- Keeps the left and right links of a press apart on a shared cross rod. Two per press, 800 a year.
- The rod is 11.8 mm in diameter and runs right through.
- The inner faces of the two links are 239 mm apart.
- The links must stay free to turn; they carry their own load on the rod.
- Load: only the links' sideways drift, a light push on the ends.
- Indoors, in plain view above the work, so nothing may drip or flake.

Nothing but a light end push reaches this piece, so it is the cheapest thing that stays straight and slips over the rod: round S235 tube, 16 mm outside with a 1.5 mm wall. The 13 mm bore leaves 1.2 mm over the rod, enough for the coating and for a tube that is not quite straight.

Length is the one size that matters. At 238 mm it leaves 1 mm between the links, 0.5 at each end, so they cannot be pinched yet cannot wander far along the rod.

Sawing square to length is the only shaping. It is powder coated, since it is in view and runs without grease.

The model, in FreeCAD:

```python
"""Distance tube."""

import FreeCAD as App
import Part
from FreeCAD import Vector

PLATE = 5
TUBE_W = 40
ARM_Y = 150
SIDE_PLAY = 0.5
BAR_T = 5
KNUCKLE_W = TUBE_W + 2 * BAR_T
LINK_Y = KNUCKLE_W / 2 + SIDE_PLAY + PLATE / 2
DISTANCE_D, DISTANCE_WALL, DISTANCE_L = 16, 1.5, 2 * (ARM_Y - LINK_Y - SIDE_PLAY) - PLATE
d = DISTANCE_D
bore = DISTANCE_D - 2 * DISTANCE_WALL
length = DISTANCE_L

half = Part.makeCylinder(d / 2, length / 2).cut(Part.makeCylinder(bore / 2, length / 2))
result = half.fuse(half.mirror(Vector(0, 0, 0), Vector(0, 0, 1)))

Part.show(result)
```
